A laboratory pipette has four thumb keys on its face, and the circuit board lies right behind them. We need the part that the thumb touches, which must also keep wiped-on ethanol and dilute bleach out of the four key holes.

Take the centre of the four switches, on the board's face, as datum. The switches stand 10 mm to each side and 4.2 mm up and down. Each is 6.2 mm square and 4.3 mm tall, clicks at 1.6 N after 0.3 mm and is solid at 0.8 mm. The cover's inner face is 5.9 mm above the board and its outer face 7.9 mm. Its holes are centred on the switches, 12.7 mm wide, 5.5 mm high in the middle and 4.1 mm at the ends.

There is room for 36 mm across, 8.8 mm down and 9.5 mm up. A key should click at 3 N or less and be easy to feel. We build 10,000 pipettes a year, with one set of keys each.

Four separate caps would need four seals. One compression-moulded silicone mat carries all the keys and needs a single rim. Silicone stands ethanol and dilute bleach, and is soft enough to be both seal and hinge.

- **Rim:** 35.6 x 17.4 mm, 1 mm thick and 6.25 mm high in a 5.9 mm space, so cover and board squeeze it by 0.35 mm. Its rounded edges leave a crest 0.3 mm wide, which gives easily.
- **Web:** 0.5 mm thick, so that the keys can sink. A rib down the middle rests on the board; without it the web would span 33.6 mm.
- **Keys:** 12.2 x 5 mm, with 0.25 mm of play all round in their holes. They stand 1.7 mm proud as moulded, about 1.4 mm once the rim is squeezed, and still 0.5 mm when the switch is solid.
- **Plungers:** 3.6 mm across, ending 0.4 mm above the switches as moulded. The rim's crest is so low that the wall below it takes most of the squeeze, and the web's edge sinks by about 0.3 mm. That leaves the plungers about 0.1 mm clear. Moulded with a gap of only 0.1 mm, they would press the switches by about 0.2 mm at rest, of the 0.3 mm to the click.

The click is estimated at 2.3 N, web included; to be tested.

The model, in CadQuery:

```python
"""Key mat. The four keys stand on one web, whose rim is squeezed between cover and board and seals their holes.

The brief's datum lies at (0, 255.6, 3.6); y runs up the pipette and z toward the thumb.
"""

import cadquery as cq

CEILING = 9.5
KEY_W = 12.2
KEY_H = 5
KEY_END = 3.6
KEY_TOP = 13.2
KEY_X, KEY_YS = 10, (259.8, 251.4)
KEYS = [(s * KEY_X, y) for s in (-1, 1) for y in KEY_YS]
MAT_L, MAT_WALL, MAT_WEB, MAT_TOP, MAT_SQUEEZE, PLUNGER_D = 17.4, 1, 0.5, CEILING - 0.3, 0.35, 3.6
NUB_GAP = 0.4  # as moulded; about 0.1 is left once the rim is squeezed
BOARD_TOP = 3.6
BOARD_HALF = 17.8
SWITCH_H = 4.3
SWITCH_TOP = BOARD_TOP + SWITCH_H

middle = sum(KEY_YS) / 2


def rounded_block(width, length, radius, z0, z1):
    return (
        cq.Workplane("XY", origin=(0, middle, z0))
        .rect(width, length)
        .extrude(z1 - z0)
        .edges("|Z")
        .fillet(radius)
    )


rim_top = CEILING + MAT_SQUEEZE
rim = (
    rounded_block(2 * BOARD_HALF, MAT_L, 2 * MAT_WALL, BOARD_TOP, rim_top)
    .cut(rounded_block(2 * (BOARD_HALF - MAT_WALL), MAT_L - 2 * MAT_WALL, MAT_WALL, BOARD_TOP, rim_top))
    .faces(">Z")
    .edges()
    .fillet(0.35)
)

web = rounded_block(2 * BOARD_HALF - MAT_WALL, MAT_L - MAT_WALL, 1.5 * MAT_WALL, MAT_TOP - MAT_WEB, MAT_TOP)

rib = (
    cq.Workplane("XY", origin=(0, middle, BOARD_TOP))
    .rect(MAT_WALL, MAT_L)
    .extrude(MAT_TOP - BOARD_TOP)
)

plungers = (
    cq.Workplane("XY", origin=(0, 0, SWITCH_TOP + NUB_GAP))
    .pushPoints(KEYS)
    .circle(PLUNGER_D / 2)
    .extrude(MAT_TOP - SWITCH_TOP - NUB_GAP)
)

key = (
    cq.Workplane("XY", origin=(0, 0, MAT_TOP))
    .moveTo(-KEY_W / 2, -KEY_END / 2)
    .threePointArc((0, -KEY_H / 2), (KEY_W / 2, -KEY_END / 2))
    .lineTo(KEY_W / 2, KEY_END / 2)
    .threePointArc((0, KEY_H / 2), (-KEY_W / 2, KEY_END / 2))
    .close()
    .extrude(KEY_TOP - MAT_TOP)
    .edges("|Z")
    .fillet(1)
    .faces(">Z")
    .edges()
    .fillet(0.6)
)

mat = rim.union(web).union(rib).union(plungers)
for x, y in KEYS:
    mat = mat.union(key.translate((x, y, 0)))

result = mat
```
